- Needed: 100 a year. It closes the front of a robotic hand's palm and takes the push of a gripped object, 100 N at x -3.6, z 54.
- Datum: wrist top; x toward the little finger, y out of the palm, z up.
- It mounts on a lip with its face at y 10.5, x -12.6 to 5.4, z 34.6 to 43.8, with M3 threads at x 1.5 and -9.3, z 39.
- Behind it, three finger drives have front faces at y 4.2 and spread axes at (x, z) = (-27.2, 66.1), (-3.6, 70.1), (20, 62.1).
- The knuckles lie 26.5 above those axes, at y 10.55. Fingers 22.6 wide bend up to 115 degrees there and spread up to 35.
- A thumb block, 18 × 22.6 in section, passes forward and swings about x -19, z 12.8.
- The little finger's drive fills x 6.5 to 24.5, z 6.9 to 29.5, up to y 19. Its moving arm, z 6.9 to 30 where it passes the cover, leaves toward +x and folds forward by up to 60 degrees about x 15.5, y 10.

A free-form shell with ribs and undercut reliefs, at 100 a year, doesn't pay for a mould. I sinter it in PA12 with a 1.8 mm wall.

The 100 N must not hang on two screws. A cross rib at z 54 ends 0.25 mm in front of the finger drives, so under load the cover settles on them. Two upright ribs run from the screw bosses to z 70, above which the cover is solid.

The thumb block's corners sweep a radius of √(9² + 11.3²) = 14.4 mm, so its opening has 15.5. A sloping hollow beside it lets the thumb swing across. The window for the little finger's arm runs from z 6.5 to 30.5.

The top edge falls 6.3 mm toward the front, and is cut back along the sweeps of the knuckles, so that the fingers can bend and spread. They can't do both to the end at once. Spread fully toward the middle finger, index and ring finger have room to bend 85 degrees; at 115 the index would run nearly 4 mm into the cover. The middle finger, spread fully toward the index, also meets the cover short of its full bend. The controller must keep the fingers out of these corners. The M3 heads sit deep, with 2 mm of nylon under them. The heel below the screws has no rib to the frame and will give most.

CAD program (CadQuery, mm):

```python
"""Palm cover."""

import math
import cadquery as cq

LINK = 38.8  # bending axis to bending axis
SPREAD_Y = -7.1
SPREAD_AT = {"index": (-27.2, 66.1), "middle": (-3.6, 70.1), "ring": (20, 62.1)}  # x, height
KNUCKLE_OUT, KNUCKLE_UP = 17.65, 26.5  # knuckle axis from spread axis
THUMB_AT = (-19, -16.2, 12.8)
LITTLE_AT = (15.5, 10, 18.2)
LONG = tuple(SPREAD_AT)
BEND = (-90, 90)
RANGE = {"thumb": ((-22, 51), (0, 150), BEND, BEND), "index": ((-35, 24), (0, 115), BEND, BEND), "middle": ((-35, 35), (0, 112), BEND, BEND),
         "ring": ((-24, 35), (0, 109), BEND, BEND), "little": ((0, 60), (-24, 35), BEND, BEND)}  # a spread needs its neighbour moved aside, which the controller sees to; the opposed thumb ends just short of the palm
THREAD = {1.6: (0.35, 1.8, 3.3, 1.6), 2: (0.4, 2.4, 4.2, 2), 3: (0.5, 3.4, 6, 3), 4: (0.7, 4.5, 7.8, 2.2), 6: (1, 6.6, 11, 4.2)}  # M4 button head, M6 low head (DIN 7984)
WIDTH, THICK, NOSE, BASE = 22.6, 18, 13, 26.3
SIDE, HALF, FLANK = WIDTH / 2, THICK / 2, NOSE / 2
YOKE = LINK - BASE
DRIVE_CHEEK = 3.5
IDLER_CHEEK = 4.8
FRAME_FRONT = SPREAD_Y + SIDE
LIP_Y = 10.5
SOLE_X = (-9.2, 24.5)
COVER_WALL, COVER_PLAY, CHEEK_BEND = 1.8, 0.4, 85  # the last: how far a knuckle bends before its finger lies across its neighbour
PALM_BLEND = 1.5
PALM_X, PALM_Y, PALM_ROUND = (-36.5, 28.5), (6.6, 22), 3
PALM_TOPS, PALM_FALL = [(-36.5, -5, 81), (-5, 28.5, 77)], 6.3  # from x, to x, height; how much lower the top is at the front
PALM_HUMP = (16, 84)  # under the middle finger: width and height
PALM_SCREWS, PALM_SEAT, THUMB_RECESS = [(1.5, 39), (-9.3, 39)], 12.5, 15.5
PALM_RIB_Z, PALM_RIB_PLAY, PALM_SOLID = 54, 0.25, 70  # cross rib, its gap to the spread actuators, and where the hollow ends
FOLD_WINDOW = (13, 6.5, 30.5)  # inner edge, bottom, top; as wide as the full fold needs


def polar(r, degrees, about=(0, 0)):
    return about[0] + r * math.cos(math.radians(degrees)), about[1] + r * math.sin(math.radians(degrees))


def front(y):
    """A workplane at y with x to the right and z up; it extrudes toward -y."""
    return cq.Workplane("XZ", origin=(0, y, 0))


def block(x, y, z):
    size = abs(x[1] - x[0]), abs(y[1] - y[0]), abs(z[1] - z[0])
    return cq.Workplane("XY").box(*size, centered=False).translate((min(x), min(y), min(z)))


def palm_mounds():
    """The palm cover's outside, before anything is cut from it."""
    (left, _), (back, face) = PALM_X, PALM_Y
    exposed = lambda e: e.Center().y > back + 0.1 and e.Center().z > 1
    body = cq.Workplane("XY")
    for x0, x1, top in PALM_TOPS:  # its top falls away to the front, so that the knuckle can bend to the end
        mound = (
            cq.Workplane("YZ", origin=(x0, 0, 0))
            .polyline([(back, 0.3), (face, 0.3), (face, top - PALM_FALL), (back + 4, top), (back, top)])
            .close()
            .extrude(x1 - x0)
            .edges("|X").filter(exposed).fillet(5)
            .faces("<X" if x0 == left else ">X").edges().filter(exposed).fillet(PALM_ROUND)
        )
        body = body.add(mound) if not body.vals() or not isinstance(body.val(), cq.Shape) else body.union(mound)
        body = cq.Workplane(obj=body.val())
    (wide, top), middle, rise = PALM_HUMP, SPREAD_AT["middle"][0], cq.Vector(0, back - face, PALM_FALL)
    reach = top - PALM_FALL - wide / 2 - PALM_RIB_Z
    slot = front(face).center(middle, PALM_RIB_Z).slot2D(2 * reach + wide, wide, 90).val()
    hump = cq.Workplane(obj=cq.Solid.extrudeLinear(slot, [], rise)).faces(">Y").edges().fillet(PALM_ROUND)
    return body.union(hump)


def palm_body(wall):
    """The palm cover's skin, or the room that lies a wall inside it."""
    (left, right), (back, face) = PALM_X, PALM_Y
    x, _, z = THUMB_AT
    inner, low, high = FOLD_WINDOW
    if wall:
        body = block((left + wall, right - wall), (back - 1, face - wall), (0.3 + wall, PALM_SOLID))
    else:
        body = palm_mounds()
    through = (1, face + 1)
    window = block((inner - wall, right + 5), through, (low - wall, high + wall)).edges("|Y and <X").fillet(1 + wall)
    openings = (
        front(face + 1).center(x, z).circle(THUMB_RECESS + wall).extrude(face)
        .union(block((left - 1, x), through, (-5, z + YOKE + wall)))
        .union(window)
        .union(block((SOLE_X[1] - wall, right + 5), through, (-5, low)))
    )
    body = body.cut(openings)
    sections = []  # hollow that the thumb swings through
    for y, corners in ((face + 0.3, [(-42, 52.5), (-10.5, 33.8), (-8, 20), (-42, 15)]), (back + 2, [(-42, 24), (-19, 23), (-17, 20), (-42, 15)])):
        sections.append(cq.Wire.makePolygon([cq.Vector(a + wall, y - wall, b + wall / 2) for a, b in corners], close=True))
    body = body.cut(cq.Workplane(obj=cq.Solid.makeLoft(sections, True)))
    if not wall:
        body = body.faces(">Y").edges().filter(lambda e: e.BoundingBox().zmax < PALM_RIB_Z).fillet(PALM_BLEND)
    return body


def knuckle_sweep(finger):
    """What the nose of a knuckle actuator passes through as its finger spreads."""
    low, high = RANGE[finger][0]
    under, half = KNUCKLE_UP - HALF - 0.3, FLANK + 0.6
    swung = lambda a, x, z: polar(math.hypot(x, z), math.degrees(math.atan2(z, x)) - a, SPREAD_AT[finger])
    return (
        front(SPREAD_Y + KNUCKLE_OUT + HALF + 0.3)
        .moveTo(*swung(low, 0, under))
        .threePointArc(swung((low + high) / 2, 0, under), swung(high, 0, under))
        .lineTo(*swung(high, half, under))
        .lineTo(*swung(high, half, 50))
        .lineTo(*swung(low, -half, 50))
        .lineTo(*swung(low, -half, under))
        .close()
        .extrude(20)
    )


def cheek_sweep(finger, spread, neck):
    """What a cheek of a knuckle passes through as it bends, with its finger spread fully toward the middle."""
    wide = 2 * (neck + COVER_PLAY)
    ahead, upright = [
        cq.Workplane("YZ")
        .center(*polar(length / 2, angle, (KNUCKLE_OUT, KNUCKLE_UP)))
        .slot2D(length + wide, wide, angle)
        .extrude(SIDE + COVER_PLAY, both=True)
        for length, angle in ((HALF + 3, 90 - CHEEK_BEND), (KNUCKLE_UP, 90))
    ]
    x, z = SPREAD_AT[finger]
    return ahead.union(upright).rotate((0, 0, 0), (0, 1, 0), spread).translate((x, SPREAD_Y, z))


skin, room = palm_body(0), palm_body(COVER_WALL)
cheeks = [cheek_sweep("index", RANGE["index"][0][1], DRIVE_CHEEK), cheek_sweep("ring", RANGE["ring"][0][0], IDLER_CHEEK)]
x, y, z = LITTLE_AT
face = PALM_Y[1]

cover = skin.cut(room)
cover = cover.union(front(face - 1).pushPoints(PALM_SCREWS).circle(4.5).extrude(face - LIP_Y - 1))
inside, half = face - COVER_WALL, COVER_WALL / 2  # ribs pass the force of a grip on to the spread actuators
cover = cover.union(block((PALM_X[0] + COVER_WALL, PALM_X[1] - COVER_WALL), (FRAME_FRONT + PALM_RIB_PLAY, inside), (PALM_RIB_Z - half, PALM_RIB_Z + half)))
for a, h in PALM_SCREWS:
    cover = cover.union(block((a - half, a + half), (LIP_Y + PALM_RIB_PLAY, inside), (h, PALM_SOLID)))
for d, depth in ((THREAD[3][1], face - LIP_Y), (THREAD[3][2], face - PALM_SEAT)):
    cover = cover.cut(front(face).pushPoints(PALM_SCREWS).circle(d / 2).extrude(depth))
cover = cover.cut(block((x - HALF - 0.4, PALM_X[1]), (0, y + HALF + 0.4), FOLD_WINDOW[1:]))  # room for the fold actuator
for finger in LONG:
    cover = cover.cut(knuckle_sweep(finger))
for cheek in cheeks:  # reliefs behind the hump
    cover = cover.cut(cheek)

result = cover
```
